- Each of a dicing saw's three linear slides carries one flag, which interrupts the light beams of limit and home sensors as the slide passes.
- Datum: the flat, machined iron face on the slide to which the flag is fixed.
- Two M3 threads in that face lie 31 and 39 mm from the sensors' middle line, in a row square to the travel.
- The slide's edge is up to 25 mm short of that line.
- Fork sensors: 5 mm gap. Their tops are 40 mm below the datum and the floors of their gaps 49 mm below.
- The switching point must be adjustable by 1 mm each way along the travel.
- Speed: up to 300 mm/s. The flag touches nothing, so it bears only its own weight and inertia.
- Dry side of the machine, but in damp air.
- 450 a year.

The flag must reach out from the slide and down into a narrow fork without touching it. A strip with one right-angle bend does that. I laser cut it from 1.5 mm DC01 sheet, fold it, tumble it and zinc plate it against the damp air.

The blade hangs on the sensors' middle line. In the 5 mm gap its 1.5 mm thickness leaves 1.75 mm at each side, which allows for errors in the bend and the screw holes. It reaches 47 mm below the slide's face: 7 mm into the fork, and 2 mm short of its floor.

The foot has two slots, 5.4 x 3.4 mm, lengthwise along the travel. An M3 screw has the usual clearance across them, and the flag can be set by 1 mm each way. Two screws also keep it from turning into the fork's sides. The strip is 10 mm wide, which leaves 2.3 mm of steel beyond each end of the slots.

CAD program (CadQuery, mm):

```python
"""Sensor flag."""

import cadquery as cq

SHEET = 1.5
FLAG_W, FLAG_DROP, FLAG_HOLES, FLAG_SETTING = 10, 47, (31, 39), 2

CLEAR = {3: 3.4, 4: 4.5, 5: 5.5, 6: 6.6, 8: 9, 10: 11}

outer = 2 * SHEET  # outer radius of the bend
front, back = SHEET / 2, -SHEET / 2  # faces of the hanging leg
end = -FLAG_HOLES[1] - 6

# Bent sheet
flag = (
    cq.Workplane("YZ")
    .moveTo(end, SHEET)
    .lineTo(front - outer, SHEET)
    .tangentArcPoint((front, SHEET - outer), relative=False)
    .lineTo(front, -FLAG_DROP)
    .lineTo(back, -FLAG_DROP)
    .lineTo(back, SHEET - outer)
    .tangentArcPoint((front - outer, 0), relative=False)
    .lineTo(end, 0)
    .close()
    .extrude(FLAG_W / 2, both=True)
)

# set along the travel
slots = (
    cq.Workplane("XY")
    .pushPoints([(0, -y) for y in FLAG_HOLES])
    .slot2D(CLEAR[3] + FLAG_SETTING, CLEAR[3])
    .extrude(SHEET)
)

result = flag.cut(slots)
```
